Under a dough cutter, a conveyor belt is pushed up into a low peak, to catch each portion as it is cut. Design the platform that the belt slides over.

The belt is 120 mm wide and 1.5 mm thick. Portions are up to 52 mm across and should land on a level surface. The platform stands on a flat bracket, 76 mm wide along the belt, and has to hold the belt's underside 26 mm above it. Conveyor rails pass on both sides, 136 mm apart, and the platform moves up and down between them 100 times a minute.

It carries about 30 N from dough and belt. The belt runs over it all day, so nothing may cut or catch it. It is washed daily, in place. We make 150 machines a year, with one platform each.

The belt asks for a smooth top with round edges, and the moving mass should stay small. A folded pan, turned upside down, gives both: 2 mm 304 stainless, 26 mm high, about 0.3 kg. A solid block of this size would weigh nearly 2 kg.

Across the belt it measures 126 mm, so the 120 mm belt never hangs over an end, and 5 mm stay free to each rail. Along the belt it is 72 mm, which fits on the bracket. The bends have an inside radius of 2 mm and so 4 mm outside. The belt runs over these, and 64 mm of level top remain between them for a 52 mm portion.

The blank is laser-cut and folded on all four sides. The corners are lapped and welded, which ties the walls together. The lap closes them only below the bends: by itself it would leave a notch 4 mm long, wide and deep open at each top corner. Dough and wash water could get inside there, and the belt's edges would run 1 mm over the notches. So all four are filled with weld and ground smooth, to the 4 mm radius of the bends. The upright corners are ground to the same radius, as a sharp ledge would otherwise stand out below the weld. That leaves 1.2 mm of metal at these corners, which is plenty for 30 N. The lower edges stand on the bracket and are welded to it.

The model, in FreeCAD:

```python
"""Lift plate, drawn upside down: the belt slides on the face at z = 0,
the edges at z = 26 stand on the bracket, and x runs across the belt."""

import math

import FreeCAD as App
import Part
from FreeCAD import Vector

SHEET = 2
LIFT_W = 72
LIFT_L = 126
LIFT_H = 26


def channel(width, height, t, length):
    """A strip of sheet folded into a channel, with an inside radius of t.

    The channel runs along y and its width lies along x."""

    def point(x, z):
        return Vector(x, -length / 2, z)

    bend_x = width / 2 - 2 * t
    bend_z = 2 * t
    outer = 2 * t * math.sqrt(0.5)
    inner = t * math.sqrt(0.5)

    profile = [
        Part.LineSegment(point(-width / 2, height), point(-width / 2, bend_z)),
        Part.Arc(
            point(-width / 2, bend_z),
            point(-bend_x - outer, bend_z - outer),
            point(-bend_x, 0),
        ),
        Part.LineSegment(point(-bend_x, 0), point(bend_x, 0)),
        Part.Arc(
            point(bend_x, 0),
            point(bend_x + outer, bend_z - outer),
            point(width / 2, bend_z),
        ),
        Part.LineSegment(point(width / 2, bend_z), point(width / 2, height)),
        Part.LineSegment(point(width / 2, height), point(width / 2 - t, height)),
        Part.LineSegment(point(width / 2 - t, height), point(width / 2 - t, bend_z)),
        Part.Arc(
            point(width / 2 - t, bend_z),
            point(bend_x + inner, bend_z - inner),
            point(bend_x, t),
        ),
        Part.LineSegment(point(bend_x, t), point(-bend_x, t)),
        Part.Arc(
            point(-bend_x, t),
            point(-bend_x - inner, bend_z - inner),
            point(-width / 2 + t, bend_z),
        ),
        Part.LineSegment(point(-width / 2 + t, bend_z), point(-width / 2 + t, height)),
        Part.LineSegment(point(-width / 2 + t, height), point(-width / 2, height)),
    ]
    wire = Part.Wire([segment.toShape() for segment in profile])
    return Part.Face(wire).extrude(Vector(0, length, 0))


length = LIFT_L
width = LIFT_W
height = LIFT_H
t = SHEET

long_walls = [
    Part.makeBox(length, t, height - 2 * t, Vector(-length / 2, y, 2 * t))
    for y in (-width / 2, width / 2 - t)
]
short_wall_w = width - 2 * t - 0.4
short_walls = [
    Part.makeBox(t, short_wall_w, height - 2 * t, Vector(x, -short_wall_w / 2, 2 * t))
    for x in (-length / 2, length / 2 - t)
]

# Weld fills the notch that the bends leave at each top corner.
corner_welds = [
    Part.makeBox(2 * t, 2 * t, 2 * t, Vector(x, y, 0))
    for x in (-length / 2, length / 2 - 2 * t)
    for y in (-width / 2, width / 2 - 2 * t)
]
# The corners are ground to the outside radius of the bends.
ground_outline = Part.makeBox(length, width, height, Vector(-length / 2, -width / 2, 0))
ground_edges = [e for e in ground_outline.Edges if e.BoundBox.ZMin < height / 2]
ground_outline = ground_outline.makeFillet(2 * t, ground_edges)
walls = long_walls[0].multiFuse(long_walls[1:] + short_walls + corner_welds)
walls = walls.common(ground_outline)

long_channel = channel(width, height, t, length - 4 * t).rotated(
    Vector(0, 0, 0), Vector(0, 0, 1), 90
)
cross_channel = channel(length, height, t, width - 4 * t)
box = long_channel.fuse(cross_channel).fuse(walls).removeSplitter()

result = box
Part.show(result)
```
